Background: a plane's blade has to be swung slightly sideways to square its edge. The user's thumb does this with a lever behind the blade.

Requirements, from the lever's pivot:
- The pivot is a rivet with a 4.5 mm shoulder, 2.2 mm long, under a 6 mm head.
- A disc with a 3.5 mm shank is riveted to the lever 9 mm down the bed. It stands in the blade's slot and pushes the blade sideways.
- The lever lies under the blade in a pocket 2.3 mm deep and 16.7 mm wide. The pocket's sides must stop it at 15° each way.
- The blade ends 67 mm up the bed. The thumb needs something to push sideways near there, on the side away from the blade. Nothing may pass 90 mm.
- Thumb force up to 50 N.
- 8,000 a year.

A flat lever in a shallow pocket is a stamping. I blank it from 2 mm S235 strip, which runs freely under the 2.2 mm shoulder and stays below the blade.

The pocket sets the width of the short arm. At 15° the disc's centre is 2.3 mm off the middle, so a round end of 6 mm radius meets the wall at 8.3 mm: the lever is 12 mm wide there. It tapers to 5 mm at the thumb and ends 70 mm from the pivot, just past the blade; with the short arm's 15 mm it is 85 mm long.

For the thumb, a tab is bent down from one edge, away from the blade. Its inner radius is only 1.6 mm, less than the thickness, so the steel must be soft and the bend must run across the grain. With 50 N at the tab's far end, 22 mm beyond the start of the narrow part, the stress is 1,100 / 8.3 = 132 MPa, against a yield of 235.

The holes are 4.7 mm for the shoulder and 3.6 mm for the disc's shank.

CAD program (FreeCAD, mm):

```python
"""Lateral lever."""

import FreeCAD as App
import Part
from FreeCAD import Vector

LATERAL_T = 2
LATERAL_ARM, LATERAL_L, LATERAL_W, LATERAL_TIP_W = 9, 70, 12, 5
TAB, TAB_BEND = ([(49.5, 0), (52, 2.3), (66, 5.2), (67.5, 0)], (0, 6, 4.5, 0)), 1.6  # thumb tab: along the lever, down from its bend
SHANK_HOLE = 3.6
SHOULDER_HOLE = 4.7


def both_sides(half):
    """The corners of an outline that is symmetric about x, from those of its +y half."""
    return [(x, -y) for x, y in half] + half[::-1]


def prism(points, direction):
    """The solid swept by a closed outline along a vector."""
    return Part.Face(Part.makePolygon(points + points[:1])).extrude(direction)


def edge_at(shape, middle):
    """The edge whose middle is nearest to a point."""
    return min(shape.Edges, key=lambda edge: edge.CenterOfMass.distanceToPoint(middle))


LATERAL_PLAN = both_sides([(-LATERAL_ARM - LATERAL_W / 2, LATERAL_W / 2), (3, LATERAL_W / 2), (TAB[0][0][0] - 4, LATERAL_TIP_W / 2), (LATERAL_L, LATERAL_TIP_W / 2)])

start, end = TAB[0][0][0], TAB[0][-1][0]
lever = prism([Vector(x, y, 0) for x, y in LATERAL_PLAN], Vector(0, 0, LATERAL_T))
corners = [Vector(x, y, LATERAL_T / 2) for x, y in LATERAL_PLAN]
lever = lever.makeFillet(5.9, [edge_at(lever, corners[0]), edge_at(lever, corners[-1])])
lever = lever.makeFillet(1, [edge_at(lever, corners[3]), edge_at(lever, corners[4])])
shoulder_hole = Part.makeCylinder(SHOULDER_HOLE / 2, LATERAL_T)
shank_hole = Part.makeCylinder(SHANK_HOLE / 2, LATERAL_T, Vector(-LATERAL_ARM, 0, 0))
lever = lever.cut(shoulder_hole).cut(shank_hole)

# the thumb tab is bent down from one edge
bend_origin = Vector(start, LATERAL_TIP_W / 2, -TAB_BEND)
along = Vector(1, 0, 0)
bend = (
    Part.makeCylinder(TAB_BEND + LATERAL_T, end - start, bend_origin, along)
    .cut(Part.makeCylinder(TAB_BEND, end - start, bend_origin, along))
    .common(Part.makeBox(end - start, 5, 5, bend_origin))
)

tab_y = LATERAL_TIP_W / 2 + TAB_BEND
tab = prism([Vector(x, tab_y, -TAB_BEND - depth) for x, depth in TAB[0]], Vector(0, LATERAL_T, 0))
for (x, depth), radius in zip(*TAB):
    if radius:
        corner = Vector(x, tab_y + LATERAL_T / 2, -TAB_BEND - depth)
        tab = tab.makeFillet(radius, [edge_at(tab, corner)])

result = lever.fuse(bend).fuse(tab).removeSplitter()
Part.show(result)
```
